Touch skin for the thick half of a robot's forearm: please design the conducting layer between the electrode film and the hexagonal tiles. Under a tile it must join two printed silver combs, at about 100 kΩ for 1 N and 3.3 kΩ for 30 N.

The shell's sections are superellipses. From the elbow axis:

| at mm | width | top / bottom | exponent |
|---|---|---|---|
| 20 | 74 | 42 / -39.5 | 6 |
| 50 | 76 | 43 / -40.5 | 4 |
| 77 | 77 | 43 / -40.5 | 2.9 |
| 96 | 75 | 40.5 / -38 | 2.45 |
| 112 | 71.6 | 36.8 / -35.8 | 2.2 |
| 129 | 68 | 34 / -34 | 2 |

The film on it is 1 mm thick. Tiles stand in 18 columns at 17.2 mm pitch, from about 24 to 128 mm. On top the shell is scooped out for the folding elbow. Its edge is 22 mm high at 30 mm, dips to 20.5 mm at 47 mm and rises to 38 mm at 96 mm, and the skin stays 2 mm below it. The skin must open lengthwise between the first and second columns. We need 50 a year, and simple moulds are available.

The section changes from nearly square to round along the limb, and it swells in between. A flat sheet can't follow that without wrinkles, and a wrinkle would press on the combs and read as a touch. So this layer is pressed from carbon-loaded NBR and cured in a heated mould that has the forearm's shape. The cure is by peroxide, because sulphur would tarnish the silver combs.

It is 1 mm thick all over, and its inner face matches the film's outer face, so it lies on the combs without being stretched. How its resistance falls with force must be measured on moulded samples.

The edge follows the outline of the outer tiles, and on top it ends 2 mm below the shell's scooped edge, out of the elbow's way. A lengthwise slit, 0.3 mm wide, lets the finished skin be opened and sprung round the forearm. Between tiles the sheet is left whole, which keeps it one piece to handle and bond.

The part in build123d (millimetres):

```python
"""Rear sensor sheet."""

import math
from bisect import bisect
from functools import cache
from itertools import accumulate
from build123d import *
from build123d.topology import SkipClean

SWING_X, SWING_Z = -7, 10  # the swing axis, from the shoulder's centre
UPPER_ARM = 300
ELBOW_X = -4  # the elbow lies behind the upper arm's axis
FORE_SEAM = 129  # elbow to the roll seam
FORE_END = 247
ADDUCTION = 30
OVERRUN = 1  # from a range's end to its metal stop
X, Y, Z = Vector(1, 0, 0), Vector(0, 1, 0), Vector(0, 0, 1)


def frame(origin, z_dir, x_dir=None):
    return Location(Plane(origin, x_dir=x_dir, z_dir=z_dir))


DOWN = frame((0, 0, 0), X, -Z)  # x down the upper arm, z to its front


def polar(r, angle):
    return r * math.cos(math.radians(angle)), r * math.sin(math.radians(angle))


def outline(points, plane=Plane.XY):
    return plane * Face(Wire.make_polygon([(*p, 0) for p in points]))


def block(x0, x1, y0, y1, z0, z1):
    return Solid.make_box(abs(x1 - x0), abs(y1 - y0), abs(z1 - z0), Plane((min(x0, x1), min(y0, y1), min(z0, z1))))


def rod(r, start, along, length):
    return Solid.make_cylinder(r, length, Plane(start, z_dir=along))


DISC_R = 40
DISC_Y = 48


def row_at(rows, x):
    """The row at x, on a curve through the given ones that never overshoots them."""
    rates = [[(v - u) / (b[0] - a[0]) for u, v in zip(a, b)] for a, b in zip(rows, rows[1:])]
    slopes = [rates[0], *([2 * p * q / (p + q) if p * q > 0 else 0 for p, q in zip(a, b)] for a, b in zip(rates, rates[1:])), rates[-1]]
    k = min(max(bisect([r[0] for r in rows], x) - 1, 0), len(rows) - 2)
    h = rows[k + 1][0] - rows[k][0]
    t = (x - rows[k][0]) / h
    if not 0 <= t <= 1:
        return [v + (x - rows[k + (t > 1)][0]) * s for v, s in zip(rows[k + (t > 1)], slopes[k + (t > 1)])]
    return [(1 + 2 * t) * (1 - t) ** 2 * a + t * (1 - t) ** 2 * h * p + t * t * (3 - 2 * t) * b + t * t * (t - 1) * h * q for a, b, p, q in zip(rows[k], rows[k + 1], slopes[k], slopes[k + 1])]


@cache
def girth(rows, x):
    """The outline at x as fine points (y, z) from the top toward +y, and the way run to each."""
    _, half, top, bottom, n = row_at(rows, x)
    points = []
    for k in range(361):
        s, c = math.sin(math.radians(k)), math.cos(math.radians(k))
        r = (abs(s) ** n + abs(c) ** n) ** (-1 / n)
        points.append((half * r * s, (top + bottom) / 2 + (top - bottom) / 2 * r * c))
    return points, [0, *accumulate(map(math.dist, points, points[1:]))]


def around(curve, x, share, off=0):
    """The point at this share of the way round an outline, standing off it by so much."""
    points, run = curve
    way = share % 1 * run[-1]
    k = min(bisect(run, way) - 1, len(points) - 2)
    t, ends = (way - run[k]) / (run[k + 1] - run[k]), []
    for i in (k, k + 1):
        before, after = points[i - 1 if i else -2], points[i + 1 if i < len(points) - 1 else 1]
        ends.append(Vector(x, *points[i]) + Vector(0, before[1] - after[1], after[0] - before[0]).normalized() * off)
    return ends[0] * (1 - t) + ends[1] * t


@cache
def flowing(rows, x0, x1, off=0, step=12, count=40):
    cuts = max(round((x1 - x0) / step), 1)
    stations = [x0 + (x1 - x0) * k / cuts for k in range(cuts + 1)]
    return Solid.make_loft([Wire(Edge.make_spline([around(girth(rows, x), x, 0.37 + k / count, off) for k in range(count)], periodic=True, parameters=list(range(count + 1)))) for x in stations])


@cache
def stretch(rows, x0, x1, off=0, step=8):
    """A length cut from a longer loft, so that all layers of a limb stay parallel to its ends."""
    first, last = step * (rows[0][0] // step - 3), step * (rows[-1][0] // step + 4)
    return (flowing(rows, first, last, off, step) & block(x0, x1, -80, 80, -80, 80)).solid()


def slab(face, half=60):
    """A side view (x, z) drawn right through along y."""
    return Solid.extrude(Pos(0, -half, 0) * face, (0, 2 * half, 0))


def side_view(points):
    return outline(points, Plane.XZ)


TUBE_SIZE, TUBE_CORNER = (84, 72), 27  # the upper arm's section
SLANT = [(-8, 30.3), (5, 38), (17, 49), (25, 64), (35, 88), (46, 111), (55, 129)]
SCOOP = [(30, 21.8), (47, 20.5), (62, 25.1), (80, 31.8), (96, 37.8), (116, 45.6)]
CHEEK_ROUND = 31
REAR_ROWS = ((-34, 37, 42, -39, 6), (20, 37, 42, -39.5, 6), (50, 38, 43, -40.5, 4), (77, 38.5, 43, -40.5, 2.9), (96, 37.5, 40.5, -38, 2.45), (112, 35.8, 36.8, -35.8, 2.2), (FORE_SEAM, 34, 34, -34, 2))
FRONT_R = (34, 27)
FRONT_ROWS = tuple((x, r, r, -r, 2) for x, r in zip((FORE_SEAM, FORE_END), FRONT_R))
HAND_ROWS = ((8, 26.5, 18, -20, 2.7), (20, 30, 16.5, -21, 2.7), (34, 35, 16.5, -22, 3), (57, 41, 16, -22.5, 3.3), (80, 44, 14.5, -21.5, 3.6), (98, 44.5, 12, -18, 3.8))
KNUCKLE_EDGE = [(72.9, -50), (76.8, -21.6), (86.6, -19.6), (87.3, -0.4), (96.7, 1.8), (97.2, 20.5), (93, 23), (91.1, 50)]
WRIST_NOTCH = (5.5, 17.5, 14, 10)


@cache
def tube(off, z0, z1):
    with BuildPart() as piece:
        with BuildSketch(Plane.XY.offset(z0)):
            RectangleRounded(TUBE_SIZE[0] + 2 * off, TUBE_SIZE[1] + 2 * off, TUBE_CORNER + off)
        extrude(amount=z1 - z0)
    return piece.part


def dent(off):
    # The room that the fork's disc needs when the arm is drawn in
    return Rot(-ADDUCTION - OVERRUN, 0, 0) * rod(DISC_R + 1 + off, (SWING_X, DISC_Y - 1 - off, SWING_Z), Y, 80)


def slant_cut(off):
    """What the folding forearm needs, in the elbow's frame."""
    curve = [(x - 0.92 * off, z + 0.4 * off) for x, z in SLANT]
    with BuildSketch(Plane.XZ) as cut:
        with BuildLine():
            Spline(*curve)
            Polyline(curve[-1], (70, curve[-1][1]), (70, -60), (-70, -60), (-70, off - 3), (-20, off - 3), curve[0])
        make_face()
        Circle(CHEEK_ROUND + 0.8 + off)
    return slab(cut.sketch.faces()[0])


def front_cone(x0, x1, off=0):
    r0, r1 = (row_at(FRONT_ROWS, x)[1] + off for x in (x0, x1))
    return Solid.make_cone(r0, r1, x1 - x0, Plane((x0, 0, 0), x_dir=Vector(0, *polar(1, 90 - 360 * seam_share("front"))), z_dir=X))


def hand_plan(off):
    return Solid.extrude(outline([(0, -50), *[(x + off, y + (off if y > 10 else -off)) for x, y in KNUCKLE_EDGE], (0, 50)], Plane.XY.offset(-40)), (0, 0, 80))


def wrist_notches(off=0):
    x, y, z, r = WRIST_NOTCH
    return [rod(r + off, (x, s * (y - 5), z - 5), (0, s, 1), 20) for s in (1, -1)]


CUT_T = 0.5
MOULDED_T = 1
TILE_T = 1.3
LAYER_T = {"top": CUT_T, "lower": CUT_T, "rear": MOULDED_T, "front": CUT_T, "hand": MOULDED_T}
SKIN_T = {name: 2 * layer + TILE_T for name, layer in LAYER_T.items()}
TILE_PITCH = 17.2
HAND_COLUMN = TILE_PITCH * math.sqrt(3) / 2
SKIN_MARGIN = 2
SKINS = {"top": (42, 119, TILE_PITCH, 18), "lower": (137.5, 294, TILE_PITCH, 18), "rear": (33, 120, TILE_PITCH, 18), "front": (139, 239, 16.5, 14), "hand": (17.5, 90, TILE_PITCH, None)}
SEAMS = {"top": 5, "lower": 0, "rear": 0, "front": 4}  # a sleeve opens after this column
SOCKETS = {"top": (47, 12, 81), "lower": (186, 6, 159), "rear": (64, 4, 112), "front": (174, 4, 193), "hand": (54.5, -1.15, 56)}


@cache
def tube_girth():
    a, b = TUBE_SIZE[1] / 2 - TUBE_CORNER, TUBE_SIZE[0] / 2 - TUBE_CORNER
    points = [(0, b + TUBE_CORNER)]
    for quarter, (sy, sz) in enumerate(((1, 1), (1, -1), (-1, -1), (-1, 1))):
        points += [(sy * a + TUBE_CORNER * math.sin(t), sz * b + TUBE_CORNER * math.cos(t)) for t in (math.radians(90 * quarter + k) for k in (0, 0.1, *range(2, 90, 2), 89.9, 90))]
    points.append(points[0])
    return points, [0, *accumulate(map(math.dist, points, points[1:]))]


def skin_rows(name):
    return {"rear": REAR_ROWS, "front": FRONT_ROWS, "hand": HAND_ROWS}.get(name)


def skin_point(name, x, column, off=None):
    """On the tiles' faces, or so far over the shell."""
    curve = girth(skin_rows(name), round(x, 2)) if skin_rows(name) else tube_girth()
    return around(curve, x, column / SKINS[name][3] if SKINS[name][3] else column * HAND_COLUMN / (curve[1][-1] + math.tau * SKIN_T[name]), SKIN_T[name] if off is None else off)


def limb(name, off, past=14):
    """The limb under a section, grown by so much."""
    x0, x1 = SKINS[name][0] - past, SKINS[name][1] + past
    if skin_rows(name):
        return front_cone(x0, x1, off) if name == "front" else stretch(skin_rows(name), x0, x1, off)
    return DOWN.inverse() * tube(off, -x1, -x0)


@cache
def skin_trim(name):
    """Where a section is cut off along the shell's edge."""
    if name == "top":
        return DOWN.inverse() * dent(SKIN_MARGIN / 2)
    if name == "lower":
        return DOWN.inverse() * Pos(ELBOW_X, 0, -UPPER_ARM) * slant_cut(SKIN_MARGIN / 2)
    if name == "rear":
        return slab(side_view([(0, 15), *[(x, z - SKIN_MARGIN) for x, z in SCOOP], (116, 60), (0, 60)]))
    if name == "hand":
        return Compound([(block(60, 120, -49, 49, -30, 30) - hand_plan(-0.5)).solid(), *wrist_notches(SKIN_MARGIN)])


def cell_middle(name, column, row):
    return SKINS[name][0] + (row + column % 2 / 2) * SKINS[name][2], column


@cache
def skin_cells(name):
    first, last, pitch, count = SKINS[name]
    cells, probes = [], [(-pitch / 2, -0.4), (-pitch / 2, 0.4)] if name == "top" else [(-0.5, 0), (0.5, 0)]  # the dent takes whole tiles
    for column in range(count) if count else range(-4, 5):
        for row in range(round((last - first) / pitch) + 1):
            x, _ = cell_middle(name, column, row)
            p = skin_point(name, x, column)
            free = x <= last + 1 and not (skin_trim(name) and any(trim.is_inside(skin_point(name, x + dx, column + dc)) for trim in skin_trim(name).solids() for dx, dc in probes))
            if name == "rear":
                free &= x > 40 or p.Z < 5
            if free and (name != "hand" or p.Z > 0):
                cells.append((column, row))
    return cells


def neighbour(name, cell, step, rise):
    column = cell[0] + step
    return column % SKINS[name][3] if SKINS[name][3] else column, cell[1] + (rise if not step else (rise > 0) - 1 + cell[0] % 2)


def tile_plane(name, x, column):
    along = skin_point(name, x + 2, column) - skin_point(name, x - 2, column)
    across = skin_point(name, x, column + 0.3) - skin_point(name, x, column - 0.3)
    return Plane(skin_point(name, x, column), x_dir=along, z_dir=along.cross(across))


def tile_punch(name, cell, gap):
    """A six-sided taper through the skin, with one tile's outline."""
    x, column = cell_middle(name, *cell)
    pitch, plane = SKINS[name][2], tile_plane(name, x, column)
    apex, shrink = plane.origin - plane.z_dir * 45, 1 - gap / pitch
    corners = [skin_point(name, x + dx * pitch * shrink, column + dc * shrink) for dx, dc in ((0, 2 / 3), (0.5, 1 / 3), (0.5, -1 / 3), (0, -2 / 3), (-0.5, -1 / 3), (-0.5, 1 / 3))]
    low, high = ([apex + (p - apex) * (level / (p - apex).dot(plane.z_dir)) for p in corners] for level in (39.5, 45.9))
    sides = [[low[k - 1], low[k], high[k], high[k - 1]] for k in range(6)]
    return Solid(Shell([Face(Wire.make_polygon(points)) for points in (low, high, *sides)])).fix()


def seam_share(name):
    return (SEAMS[name] + 0.5) / SKINS[name][3]


@cache
def skin_face(name):
    """The face in which film and sheet meet, cut to the tiles' outline and slit at its seam."""
    cells = skin_cells(name)
    beyond = sorted({neighbour(name, cell, step, rise) for cell in cells for step in (-1, 0, 1) for rise in (-1, 1)} - set(cells))
    cuts = [tile_punch(name, cell, -1.1) for cell in beyond] + (list(skin_trim(name).solids()) if skin_trim(name) else [])
    if SKINS[name][3]:
        under, over = (skin_point(name, SOCKETS[name][2], SEAMS[name] + 0.5, off) for off in (0, 1))
        cuts.append(frame(under, over - under, X) * block(-200, 200, -0.15, 0.15, -12, 12))
    middle = skin_point(name, *cell_middle(name, *cells[len(cells) // 2]), LAYER_T[name])
    side = Shell(limb(name, LAYER_T[name]).faces().sort_by(Axis.X)[1:-1])
    with SkipClean():
        return side.cut(*cuts).shells().sort_by(lambda patch: patch.distance_to(middle))[0]


name = "rear"
side = 1

with BuildPart() as layer:
    add(Solid.thicken(skin_face(name), side * LAYER_T[name]), clean=False)

result = layer.part
```
